- Joins a gearhead's main frame to its motor adapter and encloses the first planetary stage. Distances run from the frame's face toward the motor.
- Frame: 62 mm square, four M4 threads on a 70 mm circle, sealed by a 1.5 mm O-ring.
- Steel ring gear, 50.06 mm outside, from −3 to 10; it must not turn under 5.4 N m, also 70 K above room temperature. A 3 mm pin fits its slot at 5.
- Carrier, 41 mm across, turns as far as 13.
- Bearing 26 × 5 at 17 to 22; lip seal 28 × 4 at 23.5 to 27.5.
- Adapter at 27.5: 38.1 mm bore, four M4 screws at ±14 and ±22.5 mm, reaching in 8.5.
- Oil inside, water jets outside.
- 400 units a year.

Ring gear, bearing and seal share one axis, so they sit in one stepped bore, milled from a block of 6061.

The ring is shrunk into a 50 mm seat. Aluminium outgrows steel by about 0.0006 mm per kelvin here, so 70 K take 0.042 of the 0.06 mm grip. It stays tight, and the pin makes sure that it can't turn. The pin's hole goes through to the outside, so it needs sealing compound.

Past the ring the bore is 44 mm, clear of the carrier by 1.5 mm all round. The bearing stands between a shoulder and a clip groove. The seal's seat runs on through a 2 mm spigot of 38.06 mm, which centres the adapter. Left bare, this flat joint would let jets drive water in as far as the lip seal, so I seal it with compound when the adapter goes on. The compound lies in a closed ring on the face round the spigot, where about 5 mm are free inside the adapter's screws, so that water along their holes is stopped too. If the adapter ever comes off, both faces must be cleaned and sealed anew.

The frame's screws pass through the corners, their heads sunk 6 mm so that the adapter lies flat over them. The adapter's own threads sit between them, 10 mm deep.

The part in CadQuery (millimetres):

```python
"""Input housing. Its z runs from the frame's face toward the motor; names in _X and _END count from the gearhead's output axis, 66 mm before that face."""

import math
import cadquery as cq

SLIP = 0.04  # play of a pilot, off the shaft
TIGHT = 0.03
LEAD = 0.3  # lead-in chamfer
PITCH = {3: 0.5, 4: 0.7, 5: 0.8, 6: 1}
CLEAR = {3: 3.4, 4: 4.5}
HEAD_ROOM = {3: 6, 4: 7.5}
CORD_ROOM = 1.2
GLAND_W = 2.1
FRAME = 62
EDGE = 3  # chamfer along the housing's four edges that run in z
GOLD_X = 66
ADAPTER_X = 93.5
BEVEL_BEARING = (12, 28, 8)
INPUT_BEARING = (17, 26, 5)
INPUT_SEAL = (20, 28, 4)
INPUT_CLIP = (27.2, 1.2, 22.4)
CLIP_PLAY = 0.1
MOUNT_CIRCLE = 70
FRONT_BEARING_X, SPACER_L = 35, 3
REAR_BEARING_X = FRONT_BEARING_X + BEVEL_BEARING[2] + SPACER_L
CARRIER_X = REAR_BEARING_X + BEVEL_BEARING[2]
CARRIER_ROOM_D = 44
CASE_TAP = 10  # depth of the housings' M4 threads
CARRIER_HUB_L = 7
IN_PIN_L = 18
CARRIER_END = CARRIER_X + CARRIER_HUB_L + IN_PIN_L
RING_SEAT_D = 50
RING_END = GOLD_X + 10
RING_PIN_D = 3
RING_PIN_X = GOLD_X + 5
INPUT_BEARING_X = 83
INPUT_SEAL_X = ADAPTER_X - INPUT_SEAL[2]
GOLD_SCREW_SUNK = 6
GOLD_SPIGOT_L = 2  # a closed ring of sealing compound goes on the face round the spigot, inside the adapter's screws
ADAPTER_SCREW_AT = (14, 22.5)
NEMA_PILOT_D = 38.1


def blind_hole(d, depth, core, core_depth):
    """Down from z = 0: a tapped or reamed length, then the drill's own, ending in its point."""
    point = core / 2 * math.tan(math.radians(20))
    return (
        cq.Workplane("XZ")
        .polyline([
            (0, 0), (d / 2, 0), (d / 2, -depth), (core / 2, -depth),
            (core / 2, -core_depth), (0, -core_depth - point),
        ])
        .close()
        .revolve(360, (0, 0, 0), (0, 1, 0))
        .val()
    )


def tapped(size, depth):
    return blind_hole(size, depth, size - PITCH[size], depth + 2 * PITCH[size])


GOLD_L = ADAPTER_X - GOLD_X
CORD_R = RING_SEAT_D / 2 + GLAND_W
CORD_END = GOLD_X + CORD_ROOM
RING_R = RING_SEAT_D / 2
ROOM_R = CARRIER_ROOM_D / 2
ROOM_END = CARRIER_END + 1
BEARING_R = INPUT_BEARING[1] / 2
BEARING_END = INPUT_BEARING_X + INPUT_BEARING[2]
CLIP_R = INPUT_CLIP[0] / 2
CLIP_X = INPUT_BEARING_X - INPUT_CLIP[1] - CLIP_PLAY
SHOULDER_R = (INPUT_SEAL[0] + 3) / 2
SEAL_R = INPUT_SEAL[1] / 2
SPIGOT_END = ADAPTER_X + GOLD_SPIGOT_L

input_bore = (
    cq.Workplane("XZ", origin=(0, 0, -GOLD_X))
    .polyline([
        (0, GOLD_X),
        (CORD_R, GOLD_X),
        (CORD_R, CORD_END),
        (RING_R + LEAD, CORD_END),
        (RING_R, CORD_END + LEAD),
        (RING_R, RING_END),
        (ROOM_R, RING_END),
        (ROOM_R, ROOM_END),
        (BEARING_R + LEAD, ROOM_END),
        (BEARING_R, ROOM_END + LEAD),
        (BEARING_R, CLIP_X),
        (CLIP_R, CLIP_X),
        (CLIP_R, INPUT_BEARING_X),
        (BEARING_R, INPUT_BEARING_X),
        (BEARING_R, BEARING_END),
        (SHOULDER_R, BEARING_END),
        (SHOULDER_R, INPUT_SEAL_X),
        (SEAL_R, INPUT_SEAL_X),
        (SEAL_R, SPIGOT_END - LEAD),
        (SEAL_R + LEAD, SPIGOT_END),
        (0, SPIGOT_END),
    ])
    .close()
    .revolve(360, (0, 0, 0), (0, 1, 0))
)

adapter_face = cq.Workplane("XY", origin=(0, 0, GOLD_L))
adapter_tap = tapped(4, CASE_TAP)
adapter_screws = (
    adapter_face
    .rarray(2 * ADAPTER_SCREW_AT[0], 2 * ADAPTER_SCREW_AT[1], 2, 2)
    .eachpoint(lambda loc: adapter_tap.moved(loc), True)
)
ring_pin = (
    cq.Workplane("XZ", origin=(0, 0, RING_PIN_X - GOLD_X))
    .circle((RING_PIN_D - TIGHT) / 2)
    .extrude(FRAME)
)

housing = (
    cq.Workplane("XY")
    .rect(FRAME, FRAME)
    .extrude(GOLD_L)
    .edges("|Z")
    .chamfer(EDGE)
    .faces(">Z")
    .workplane()
    .circle((NEMA_PILOT_D - SLIP) / 2)
    .extrude(GOLD_SPIGOT_L)
    .faces(">Z")
    .edges()
    .chamfer(LEAD)
    .cut(input_bore)
    .copyWorkplane(adapter_face)
    .polarArray(MOUNT_CIRCLE / 2, 45, 360, 4)
    .cboreHole(CLEAR[4], HEAD_ROOM[4], GOLD_SCREW_SUNK)
    .cut(adapter_screws)
    .cut(ring_pin)
)

result = housing
```
